Design the front plate of an indoor wall intercom, 40,000 a year. It covers a 112 x 176 mm opening, carries speaker and control board, and lets sound out.

Datum: wall face at the opening's centre, midway between two No. 6-32 screws (heads 6.9 x 2.8 mm) 114.3 mm apart, driven into steel ears flush with the wall.

- Speaker: axis 31.9 up; flange front 3.5 off the wall, 120 mm across; four holes on a 127 mm circle at 45°, for 2.9 x 9.5 mm tapping screws; 2 mm foam, 110 to 119 mm across. Cone reaches 4.
- Control row: 65.6 down. Tapered keys, 16.7 x 10.1 at the foot, 8 to 18.5 off the wall, at x = −19.8, 6.5, 27.4, 48.3; 19.4 mm knob at −51.3, turning 300° against a scale.
- Board: front 0.8 off the wall, parts reaching 8.3; holes at x = −41, −6.5, 38, 12.5 above and below the row, for 2.2 x 9.5 mm tapping screws.

Loads: 150 N on the sound opening, 65 N pull per board screw. Projection: 25 mm at most. No side cores.

The plate must be stiff over a moving cone yet flat at the controls. I mould it in ABS, with a 2.2 mm skin and a 260 mm crown 22.2 mm high. That leaves room for ribs that stay 3 mm clear of the cone. A flat at 12 mm, recessed by 1 mm, takes the key windows, knob hole and twenty sunk dots.

Sound leaves through slots that open from the grooves up into hollow louvres. Core blades shut against the groove steel, so no side core is needed. A ring of 113 mm bore squeezes the foam by 0.6 mm, and four bosses stop the flange.

The mounting bosses stand on the steel ears, so the screws do not bend the plate. Two cross ribs tie them to the rim, and two more stiffen the grille.

Six 4.4 mm posts take the board screws: 65 N over 11.4 mm² is 5.7 MPa. The panel is thinned by 0.6 mm around each, against sink marks. The windows are 17.6 x 10.9 mm, leaving about 0.4 mm a side at the back.

The model, in build123d:

```python
"""Faceplate. x runs across, y up from the plate's bottom edge and z out of the wall; the brief's datum is at y = 107.6."""

import functools
import math
from build123d import *

width, height, crown, crown_r = 160.3, 209.6, 22.2, 260
corner_r, edge_r, draft = 9, 6, 3
wall, floor, rib, boss_draft = 2.2, 2, 1.2, 0.6
run_out = 0.05  # rounded edges meet the crown this far short of their tangent
flat_z = 12  # level of the control field, and of the ramps on which the grooves run out
crown_axis = Axis((0, 0, crown - crown_r), (0, 1, 0))
grooves, groove_top, pitch = 18, 194, 6.4
groove_w, groove_depth, groove_draft, louvre_r = 2.6, 3.5, 5, 0.8
groove_y = [groove_top - row * pitch for row in range(grooves)]
slot_l, slot_web = 26, 3
side_slots = [0, 19.5, *[slot_l] * 12, 22, 14, 0]  # their lengths, from the second groove down
trough_w, slot_rise, slot_w = 4.8, 1.85, 2.7  # each slot opens up into the hollow louvre above it
web_x = (slot_l + slot_web) / 2  # a rib backs each web between the slots
cross_rib_y = [groove_y[row] - 0.3 for row in (8, 9, 13, 14)]  # two behind the middle of the grille, two that hold the mounting bosses
rib_z = 7  # the ribs stay 3 clear of the cone
field_y, field_h, field_slope, field_r = 42, 49, 25, 1.5
recess_w, recess_h, recess_depth = 134.5, 41.5, 1
panel_z = flat_z - recess_depth
key_x, window_w, window_h = (-19.8, 6.5, 27.4, 48.3), 17.6, 10.9
knob_x, knob_hole = -51.3, 20.4
dots, dot_r, dot_d, dot_depth, dot_arc = 20, 12.7, 1, 0.5, 285
mount_span, pocket_d, seat_z = 114.3, 8.2, 11.6
mount_at = [(side * mount_span / 2, groove_y[13] - pitch / 2) for side in (-1, 1)]
mount_hole = 4.3
mount_boss = 7.6
lead_in = 0.5  # chamfer on the mouths of the screw bosses
speaker_y = 139.5
speaker_z = 3.5
speaker_d = 120
speaker_bcd = 127
gasket_t = 2
squeeze = 0.6
ring_d = 113
ring_z = speaker_z + gasket_t - squeeze
ear = speaker_bcd / 2 * math.cos(math.radians(45))
speaker_at = [(i * ear, speaker_y + j * ear) for i in (-1, 1) for j in (-1, 1)]
pilot_d = 2.45
boss_d = 5.8
board_z = 0.8
post_at = [(x, y) for x in (-41, -6.5, 38) for y in (-12.5, 12.5)]
post_pilot = 1.85
post_d = 4.4
moat_d, moat_depth = 8, 0.6  # the panel is thinned in and around each post, against sink marks
UP = (Align.CENTER, Align.CENTER, Align.MIN)


def lean(angle, depth):
    return depth * math.tan(math.radians(angle))


def trough(y, z, wide, deep, angle):
    """A section with its floor at z and walls that open upward."""
    half, flare = wide / 2, lean(angle, deep)
    return Polygon((y - half, z), (y + half, z), (y + half + flare, z + deep), (y - half - flare, z + deep), align=None)


def along_crown(section, level):
    """The section swept along the crown, until it runs out on a flat at that level."""
    with BuildPart() as swept:
        revolve(section.rotate(crown_axis, -25).faces(), crown_axis, 50)
        split(bisect_by=Plane.XY.offset(level))
    return swept.part


def barrel(inset):
    """The crowned body of the faceplate, or the hollow inside it."""
    with BuildPart() as body:
        with BuildSketch(), Locations((0, height / 2)):
            RectangleRounded(width - 2 * inset, height - 2 * inset, corner_r - inset)
        extrude(amount=crown + 1, taper=draft)
        with Locations(crown_axis.position):
            Cylinder(crown_r - inset, 3 * height, rotation=(90, 0, 0), mode=Mode.INTERSECT)
        fillet(body.faces().sort_by(Axis.Z)[-1].edges(), edge_r - inset)
    return body.part


def groove_cut():
    """The grooves between the round-edged louvres."""
    with BuildSketch(Plane.YZ) as section:
        for y in groove_y:
            trough(y, crown - groove_depth, groove_w, groove_depth + 1, groove_draft)
        trough(height / 2, crown + run_out, height, 2, 0)
        fillet(section.vertices().group_by(Axis.Y)[1].sort_by(Axis.X)[1:-1], louvre_r)
    return along_crown(section.sketch, flat_z)


def field_cut():
    """The flat across the crown, between two sloping banks with rounded tops."""
    with BuildPart() as cut:
        with Locations((0, field_y)):
            Box(width, 2 * field_h, 2 * crown, align=UP)
        with Locations(crown_axis.position):
            Cylinder(crown_r + run_out, 3 * height, rotation=(90, 0, 0), mode=Mode.SUBTRACT)
        with BuildSketch(Plane.YZ):
            trough(field_y, 0, field_h - 2 * lean(field_slope, flat_z), crown + 1, field_slope)
        extrude(amount=width / 2, both=True)
        fillet(cut.edges().filter_by(GeomType.ELLIPSE), field_r)
        split(bisect_by=Plane.XY.offset(flat_z))
    return cut.part


@functools.cache
def faceplate_outside():
    """The solid plate with all that is sunk into its front."""
    with BuildPart() as plate:
        add(barrel(0))
        add(groove_cut(), mode=Mode.SUBTRACT)
        add(field_cut(), mode=Mode.SUBTRACT)
        with BuildSketch(Plane.XY.offset(flat_z)), Locations((0, field_y)):
            Rectangle(recess_w, recess_h)
        extrude(amount=-recess_depth, taper=draft, mode=Mode.SUBTRACT)
        with BuildSketch(Plane.XY.offset(panel_z)):
            with Locations([(x, field_y) for x in key_x]):
                Rectangle(window_w, window_h)
            with Locations((knob_x, field_y)):
                Circle(knob_hole / 2)
        extrude(amount=-wall, taper=1, mode=Mode.SUBTRACT)
        with Locations((knob_x, field_y, panel_z)):
            with PolarLocations(dot_r, dots, 90 - dot_arc / 2, dot_arc, endpoint=True):
                Hole(dot_d / 2, dot_depth)
        with Locations([(x, y, seat_z) for x, y in mount_at]):
            Cone(pocket_d / 2, pocket_d / 2 + lean(draft, crown), crown, align=UP, mode=Mode.SUBTRACT)
    return plate.part


def groove_walls():
    """The troughs that stand behind the grooves and leave the louvres hollow. A sound slot takes out a length of a trough's top side."""
    with BuildSketch(Plane.YZ) as section:
        for y in groove_y:
            trough(y, crown - groove_depth - floor, trough_w, groove_depth + floor, groove_draft)
    troughs = along_crown(section.sketch, flat_z - floor)
    with BuildPart() as walls:
        add(troughs)
        with BuildSketch(Plane.XY.offset(flat_z)):
            for y, side_l in zip(groove_y[1:], side_slots):
                with Locations((0, y + slot_rise)):
                    Rectangle(slot_l, slot_w)
                    if side_l:
                        with GridLocations(slot_l + 2 * slot_web + side_l, 0, 2, 1):
                            Rectangle(side_l, slot_w)
        extrude(amount=crown - flat_z, taper=1, mode=Mode.SUBTRACT)
    return walls.part


def boss(d, pilot, length):
    """A tube for a tapping screw, with its chamfered mouth at z = 0."""
    taper = lean(boss_draft, length)
    with BuildPart() as tube:
        Cone(d / 2, d / 2 + taper, length, align=UP)
        Cone(pilot / 2, pilot / 2 - taper, length, align=UP, mode=Mode.SUBTRACT)
        chamfer(tube.edges().group_by(Axis.Z)[0].sort_by(SortBy.RADIUS)[0], lead_in)
    return tube.part


def grille_ribs():
    """Cross ribs run from rim to rim and stand on the wall beside the speaker; upright ones back the webs, from the control field to the top rim."""
    with BuildPart() as ribs:
        with BuildSketch(Plane.YZ):
            for y in cross_rib_y:
                trough(y, 0, rib, crown, boss_draft)
        extrude(amount=width / 2, both=True)
        with Locations((0, speaker_y)):
            Cone(speaker_d / 2 + 2.5, speaker_d / 2 + 2, rib_z, align=UP, mode=Mode.SUBTRACT)
        with BuildSketch(Plane.XY.offset(rib_z)), Locations([(x, field_y + field_h / 2) for x in (-web_x, web_x)]):
            Rectangle(rib, height - field_y, align=(Align.CENTER, Align.MIN))
        extrude(amount=crown - rib_z, taper=-boss_draft)
    return ribs.part


def faceplate_hollow():
    """The room behind the plate, around its floors, ribs and bosses."""
    with BuildPart() as room:
        add(barrel(wall))
        add(groove_walls(), mode=Mode.SUBTRACT)
        with BuildSketch(Plane.YZ):  # back of the control field
            trough(field_y, flat_z - wall, field_h + floor, crown, field_slope)
        extrude(amount=width, both=True, mode=Mode.SUBTRACT)
        with BuildSketch(Plane.XY.offset(flat_z - wall)), Locations((0, field_y)):
            Rectangle(recess_w + 2 * floor, recess_h + 2 * floor)
        extrude(amount=-recess_depth, taper=45, mode=Mode.SUBTRACT)
        with BuildSketch(Plane.YZ):  # baffle ring
            trough(speaker_y + (ring_d + rib) / 2, ring_z, rib, crown, boss_draft)
        revolve(axis=Axis((0, speaker_y, 0), (0, 0, 1)), mode=Mode.SUBTRACT)
        add(grille_ribs(), mode=Mode.SUBTRACT)
        for z, d in ((0, mount_boss), (seat_z - floor, pocket_d + 2 * rib)):
            with Locations([(x, y, z) for x, y in mount_at]):
                Cone(d / 2, d / 2 + lean(boss_draft, crown), crown, align=UP, mode=Mode.SUBTRACT)
        with Locations([(x, y, speaker_z) for x, y in speaker_at]):  # cored right up to the louvre's skin
            add(boss(boss_d, pilot_d, crown), mode=Mode.SUBTRACT)
    return room.part


with BuildPart() as plate:
    add(faceplate_outside())
    add(faceplate_hollow(), mode=Mode.SUBTRACT)
    with Locations([(x, field_y + y, panel_z - wall) for x, y in post_at]):
        Cone(moat_d / 2, post_d / 2 + moat_depth, moat_depth, align=UP, mode=Mode.SUBTRACT)
    with Locations([(x, field_y + y, board_z) for x, y in post_at]):
        add(boss(post_d, post_pilot, panel_z - wall + moat_depth - board_z))
    with Locations(mount_at):
        Cone(mount_hole / 2 + lean(boss_draft, seat_z), mount_hole / 2, seat_z, align=UP, mode=Mode.SUBTRACT)

result = plate.part
```
